- Job: stiffen the foot of a floor column that carries a long swinging arm.
- Column: round steel tube, 190.5 mm outside, standing square on a flat foot plate 19 mm thick. Datum: the column's axis and the plate's top.
- There is one stiffener toward each corner of the square plate, four to a column.
- The plate is held by an M16 screw in the middle of each side, 215 mm from the axis, and by one at each corner, 304 mm from it, whose washer starts at 289 mm. An M12 jack screw stands 272 mm out and 32 mm to one side of each diagonal.
- An air valve sticks out of the tube 700 mm above the plate, over one of the stiffeners.
- Load: 5 kN·m of tipping moment, from any direction as the arm turns.
- Indoors, damp air.
- 800 a year.

The tipping moment has to get from the tube to the corner screws 304 mm out, and a 19 mm plate alone would bend over the 209 mm between them. A foot 152 mm long ends 247 mm from the axis. That leaves 57 mm of free plate and room for the washer and the jack screw.

The piece is laser-cut from 12.7 mm S235 plate and welded on, with no bending or machining. It is 330 mm high, so it meets the tube over a long seam and stays well under the air valve. The sloping edge is hollowed by about 11 mm on a 1,400 mm radius, and the top narrows to 20 mm, so stiffness fades out up the tube.

The inner corner is cut off by 10 mm to pass the weld between tube and plate. The outer toe keeps 6 mm of height, because a knife edge would burn away in welding.

CAD program (build123d, mm):

```python
"""Gusset. X runs out from the tube's wall, 95.25 mm from the column's axis; Y runs up from the foot plate's top, and Z through the thickness."""

from build123d import *

T13 = 12.7
GUSSET_FOOT, GUSSET_HEIGHT, GUSSET_TOP, GUSSET_TOE, GUSSET_ARC, SNIPE = 152, 330, 20, 6, 1400, 10

with BuildPart() as piece:
    with BuildSketch():
        with BuildLine():
            Polyline((GUSSET_TOP, GUSSET_HEIGHT), (0, GUSSET_HEIGHT), (0, SNIPE), (SNIPE, 0), (GUSSET_FOOT, 0), (GUSSET_FOOT, GUSSET_TOE))
            RadiusArc((GUSSET_FOOT, GUSSET_TOE), (GUSSET_TOP, GUSSET_HEIGHT), GUSSET_ARC)
        make_face()
    extrude(amount=T13)

result = piece.part
```
